Under each motor of the drone, a mount sits over the arm's end like a saddle. Your part closes it from below and clamps the tube. Make 80,000 a year, all alike.

Origin: where the motor's axis (z, up) crosses the tube's axis (x, outward). The tube is Ø50 and ends at x = 36. The mount's flange is 100 × 80 mm, centred at x = 1, with its underside at z = −22. M4 bolts pass through it at x = ±35, y = ±34.5. Above the flange the mount is hollow, 92 × 54 mm.

Two of the four caps carry a spray head of about 0.4 kg. It needs 4.2 mm screws from above at x = −23, y = ±10, a 4 mm cable at x = −23, y = 0, and an 8 mm hose at x = 21, y = 0.

Motor thrust lifts the mount off the tube with up to 264 N, and the cap must hold it down. It is hosed daily.

Thrust pulls the mount up, so the force runs down the four bolts, into the cap and up against the underside of the tube. The cap therefore needs firm contact with the tube at two places and little else.

It is a shallow tray in PA6-GF30 with a 2.5 mm floor. Two cross ribs at x = ±31, about 3 mm thick, are hollowed to the tube's radius and rise to z = −14, inside the hollow mount. Each end takes about half of the 264 N. At x = −48 the tray's end wall is hollowed to the same radius, and shares the load with the rib beside it. Along x they stand close to the bolts at ±35, but across the tube this high part ends at y = ±23, 11.5 mm short of the bolts. There the floor alone would carry each bolt's 66 N: 66 × 11.5 = 760 N mm, or about 36 MPa in a strip 20 mm wide. That is about all that wet PA6-GF30 bears in long service, and the clamping comes on top. So both ribs run on through the bosses to the side walls, 3 mm thick and as high as the rim, which brings the thrust's share there below 15 MPa. They close off the tray's ends, so each end has a Ø5 drain through the floor at x = ±41, y = 0.

The rim stops at z = −22.6. That leaves a 0.6 mm slit under the flange, so the bolts squeeze the tube before the rims meet. Bosses of Ø9.6 surround the bolts.

Every cap has the holes for the spray head, which saves a second tool. Everything draws along z.

The part in FreeCAD (millimetres):

```python
"""Mount cap."""

import math
import FreeCAD as App
import Part
from FreeCAD import Vector

LEFT = -1
RIGHT = 1
SIDES = (LEFT, RIGHT)
TUBE_D = 50
TUBE_PAST = 36
MOUNT_FOOT = -22
CAP_BOTTOM = -34
SADDLE_X = 31
CAP_BOLTS = [(x, y) for x in (-35, 35) for y in (-34.5, 34.5)]
WALL = 2.5
STALK_X = -23
STALK_SCREW = 10
VALVE_X = 44


def rect(w, h, r, x, z):
    """A rectangular wire at height z, centred on (x, 0), with corners of radius r."""
    if not r:
        corners = [(-1, -1), (1, -1), (1, 1), (-1, 1), (-1, -1)]
        return Part.makePolygon([Vector(x + i * w / 2, j * h / 2, z) for i, j in corners])
    arcs = []
    for i, j, start in ((1, 1, 0), (-1, 1, 90), (-1, -1, 180), (1, -1, 270)):
        centre = Vector(x + i * (w / 2 - r), j * (h / 2 - r), z)
        arcs.append(Part.makeCircle(r, centre, Vector(0, 0, 1), start, start + 90))
    edges = []
    for here, after in zip(arcs, arcs[1:] + arcs[:1]):
        edges.append(here)
        edges.append(Part.makeLine(here.valueAt(here.LastParameter), after.valueAt(after.FirstParameter)))
    return Part.Wire(edges)


def block(w, h, r, x, z0, z1, draft):
    """A rectangular block from z0 to z1; draft narrows it toward z1."""
    inset = abs(z1 - z0) * math.tan(math.radians(draft))
    top = rect(w - 2 * inset, h - 2 * inset, r - inset if r else 0, x, z1)
    return Part.makeLoft([rect(w, h, r, x, z0), top], True, True)


def peg(d, x, y, z0, z1, draft):
    """A round peg from z0 to z1; draft narrows it toward z1."""
    height = abs(z1 - z0)
    inset = height * math.tan(math.radians(draft))
    return Part.makeCone(d / 2, d / 2 - inset, height, Vector(x, y, z0), Vector(0, 0, 1 if z1 > z0 else -1))


CAP_TOP = MOUNT_FOOT - 0.6  # the slit that the clamp bolts draw on

cap = block(100, 80, 8, 1, CAP_TOP, CAP_BOTTOM, 2)
cap = cap.cut(block(95, 75, 5.5, 1, CAP_TOP, CAP_BOTTOM + WALL, 2))

pads = []
for s in SIDES:
    pads.append(block(3, 46, 0, s * SADDLE_X, CAP_BOTTOM + 1, -14, 1))
    pads.append(block(3, 76, 0, s * SADDLE_X, CAP_BOTTOM + 1, CAP_TOP, 1))  # carries the bolts' pull to the saddle
pockets = []
for x, y in CAP_BOLTS:
    pads.append(peg(9.6, x, y, CAP_BOTTOM + 1, CAP_TOP, 1))
    pockets.append(peg(4.8, x, y, CAP_TOP, CAP_BOTTOM, 0.7))
cap = cap.multiFuse(pads).removeSplitter()

pockets.append(Part.makeCylinder(TUBE_D / 2, TUBE_PAST + 1 + 52, Vector(-52, 0, 0), Vector(1, 0, 0)))
for d, x, y in ((4.5, 0, -STALK_SCREW), (4.5, 0, STALK_SCREW), (7, 0, 0), (11, VALVE_X, 0)):
    pockets.append(peg(d, STALK_X + x, y, CAP_BOTTOM + WALL, CAP_BOTTOM, 1))
for s in SIDES:
    pockets.append(peg(5, s * 41, 0, CAP_BOTTOM + WALL, CAP_BOTTOM, 1))  # drains, as the ribs close off the ends

result = cap.cut(pockets).removeSplitter()
Part.show(result)
```
